This drum joins the compressor and turbine stacks of a rotor that turns at 3,000 rpm; we build 12 a year. Measure rearward from its front clamped face; the rear one is at 1,665 mm.

- Each neighbour has a pilot of radius 330.04, 12 mm long, to be shrunk in.
- At each end, 12 bolts M90 x 6 on radius 420 reach 200 mm deep and pull with 2.6 MN each. Their 91.9 mm shanks need locating.
- Seal bores: radius 790 from 10 to 1,255, and 1,004 from 1,440 to 1,665. Keep 3 mm cold gaps.
- The first turbine wheel's rim starts at 1,715. We must hold its blade roots at radii 950 to 985, and pass cooling air to it at radius 880.

The drum carries 2.7 MN m in air at 480 °C and must allow balancing.

Torque is the small load in the drum's body: in the waist, radii 560 to 700, it gives only 8.5 MPa of shear. Spin decides. As a plain ring, an end with a 280 mm bore radius and 760 mm outside reaches about 375 MPa. H13 at 40 HRC yields near 800 MPa at 480 °C. The edges of the bolt sockets run higher and remain to be tested.

Friction alone can't drive the end joints. At a friction of 0.15 and a mean radius of 0.43 m, the bolts' 31.2 MN hold only 2.0 of the 2.7 MN m, and the joints would slip. So each end has slots for twelve fitted radial keys midway between the bolts. The keys are of H13 like the drum, 50 mm wide, 102 mm long and 52 mm high, half in each part, with edges rounded to 6 mm. That leaves each a flat flank of 90 x 20 mm in either part; at radius 420 they carry the whole torque at 300 MPa of bearing pressure. The slots are 104 mm long and 26.5 mm deep, so that the parts can grow and the keys don't hold the clamped faces apart. The designers of the last compressor wheel and the first turbine wheel are asked for the same slots. The corners of the slots must be tested with the sockets.

The ends are 280 mm thick, to take 92 mm sockets 80 mm deep, which locate the shanks, and 140 mm of thread below them. Between the ends a chamber out to radius 560 removes weight.

Recesses of radius 330 grip the pilots at rest. At speed, reckoned as plain discs, the drum's end opens there by 0.56 mm and the solid turbine wheel grows only about 0.4 mm, so the 0.04 mm grip is lost; the radial keys, which the torque holds to one flank, then keep the parts central. Six fins in front and five behind seal the cooling air. A 40 mm rear flange has 24 air holes, and its rim ends 0.1 mm short of the wheel to hold the blade roots. Two rows of twelve M36 holes take balance weights.

The drum is turned, hardened, and then ground where it fits; the key slots are milled last, and each key is ground to fit its pair.

The part in FreeCAD (millimetres):

```python
"""Mid section. x runs along the shaft toward the front, with the front clamped face at x = 95: a place in the brief is 95 - x."""

import FreeCAD as App
import Part
from FreeCAD import Vector

FINE_PITCH = {18: 1.5, 60: 2, 72: 6, 90: 6}
PITCH = {12: 1.75, 16: 2, 20: 2.5, 24: 3, 27: 3, 30: 3.5, 36: 4, 42: 4.5, 48: 5, 56: 5.5, 64: 6} | FINE_PITCH  # ISO 261


class Holes:
    """Like holes. Each spot lies in a mouth, with z pointing out of the metal."""

    def __init__(self, spots, d, depth, kind="drill"):
        self.spots = spots
        self.d = d
        self.depth = depth
        self.kind = kind  # or "bore"; or "tap": then depth is the thread's


def clock(angle):
    return App.Placement(Vector(), App.Rotation(Vector(1, 0, 0), angle - 90))


def radial(x, r, angle):
    """A spot whose z points away from the shaft."""
    return clock(angle) * App.Placement(Vector(x, 0, r), App.Rotation())


def axial(x, r, angle, way=1):
    """A spot whose z points along the shaft."""
    return radial(x, r, angle) * App.Placement(Vector(), App.Rotation(Vector(0, 1, 0), 90 * way))


def spaced(count, first=None):
    """Even clock angles, from half a pitch on unless the first is given."""
    return [(180 / count if first is None else first) + 360 * k / count for k in range(count)]


def both_ends(points, middle=0):
    """A half outline and its image across the second axis."""
    return [*[(middle + u, v) for u, v in points], *[(middle - u, v) for u, v in reversed(points)]]


def image(points, middle):
    return [(2 * middle - u, v) for u, v in reversed(points)]


def teeth(first, pitch, count, root_r, tip_r, land=4):
    """The fins of a labyrinth, from the front."""
    return [p for k in range(count) for p in both_ends([(land / 2, root_r), (land / 2, tip_r)], first - k * pitch)]


BUCKET_X, BUCKET_WIDTH = -1705, 170
COVER_R = 985
FIN_R = 1001
PILOT_R = 330
PILOT_L = 12
CLAMP_R = 510
TIE_R, TIE_D, TIES = 420, 90, 12  # each is stretched to 2.6 MN by a tensioner, which grips the thread beyond its nut
TIE_SOCKET_D = 92
TIE_SOCKET = 80
TIE_THREAD = 140
KEY_SLOT_L, KEY_SLOT_W, KEY_SLOT_DEPTH, KEY_SLOT_CORNER = 104, 50, 26.5, 6  # for radial keys 102 long and 52 high, which carry the torque
DRUM_FRONT = 95
DRUM_REAR = -1570
DRUM_END_T = 280
AIR_HOLE_D = 40
DRUM_ENDS = [axial(x, TIE_R, a, way) for x, way in ((DRUM_FRONT, 1), (DRUM_REAR, -1)) for a in spaced(TIES)]
DRUM_THREADS = Holes([end * App.Placement(Vector(0, 0, -TIE_SOCKET), App.Rotation()) for end in DRUM_ENDS], TIE_D, TIE_THREAD, "tap")
KEY_SPOTS = [axial(x, TIE_R, a, way) for x, way in ((DRUM_FRONT, 1), (DRUM_REAR, -1)) for a in spaced(TIES, 0)]  # midway between the bolts
DRUM_WAIST_R, DRUM_FLANGE_XS, DRUM_RIM_X = 700, (-1550, -1590), -1520
DRUM_HOLES = [Holes(DRUM_ENDS, TIE_SOCKET_D, TIE_SOCKET, "bore"),
              Holes([axial(DRUM_FLANGE_XS[0], 880, a) for a in spaced(2 * TIES)], AIR_HOLE_D, 45),
              Holes([radial(x, DRUM_WAIST_R, a) for x in (-420, -1280) for a in spaced(TIES, 0)], 36, 45, "tap")]  # the last, for balance weights
BARREL_BORE_R = 790


def ring(points):
    """A section turned about the shaft."""
    outline = Part.makePolygon([Vector(x, r, 0) for x, r in points + points[:1]])
    return Part.Face(outline).revolve(Vector(0, 0, 0), Vector(1, 0, 0), 360)


def drill(shape, patterns):
    """A tap drill runs three pitches past its thread."""
    for holes in patterns:
        steps = [(holes.d, holes.depth)]
        if holes.kind == "tap":
            steps.append((holes.d - PITCH[holes.d], holes.depth + 3 * PITCH[holes.d]))
        for d, depth in steps:
            tool = Part.makeCylinder(d / 2, depth, Vector(0, 0, -depth))
            shape = shape.cut([tool.transformed(spot.toMatrix()) for spot in holes.spots])
    return shape


def pilot_recess(x, bore_r):
    """The recess for a neighbour's pilot, from the drum's bore out to its clamped face."""
    return [(x - PILOT_L - 3, bore_r), (x - PILOT_L - 3, PILOT_R), (x, PILOT_R)]


FIRST_RIM = BUCKET_X + BUCKET_WIDTH / 2 + 0.1
DRUM_SECTION = [*pilot_recess(DRUM_FRONT, 280), (DRUM_FRONT, 760), *teeth(20, 40, 6, 760, BARREL_BORE_R - 3), (-230, 760), (-330, DRUM_WAIST_R),
                (-1450, DRUM_WAIST_R), *[(DRUM_FLANGE_XS[0], r) for r in (820, COVER_R - 35)], *[(DRUM_RIM_X, r) for r in (COVER_R - 10, COVER_R)],
                *teeth(DRUM_RIM_X - 4, 8, 5, COVER_R, FIN_R, 3),
                (FIRST_RIM, COVER_R), (FIRST_RIM, COVER_R - 35), *[(DRUM_FLANGE_XS[1], r) for r in (COVER_R - 35, DRUM_WAIST_R)], (DRUM_REAR, CLAMP_R + 30),
                *image(pilot_recess(DRUM_REAR, 280), DRUM_REAR)]

# Far from the shaft, small fillets of a section are drawn as bevels
BEVEL = round(0.6 * 80)
CHAMBER_HALF = (DRUM_FRONT - DRUM_REAR) / 2 - DRUM_END_T
DRUM_CHAMBER = both_ends([(CHAMBER_HALF, 270), (CHAMBER_HALF, 560 - BEVEL), (CHAMBER_HALF - BEVEL, 560)], (DRUM_FRONT + DRUM_REAR) / 2)

drum = ring(DRUM_SECTION).cut(ring(DRUM_CHAMBER))
drum = drill(drum, [*DRUM_HOLES, DRUM_THREADS])

# A key slot is rounded at its corners and along its floor; the tool stands 10 out of the mouth
key_slot = Part.makeBox(KEY_SLOT_L, KEY_SLOT_W, KEY_SLOT_DEPTH + 10, Vector(-KEY_SLOT_L / 2, -KEY_SLOT_W / 2, -KEY_SLOT_DEPTH))
key_slot = key_slot.makeFillet(KEY_SLOT_CORNER, [edge for edge in key_slot.Edges if edge.BoundBox.ZMin < 0])
drum = drum.cut([key_slot.transformed(spot.toMatrix()) for spot in KEY_SPOTS])

result = drum
Part.show(result)
```
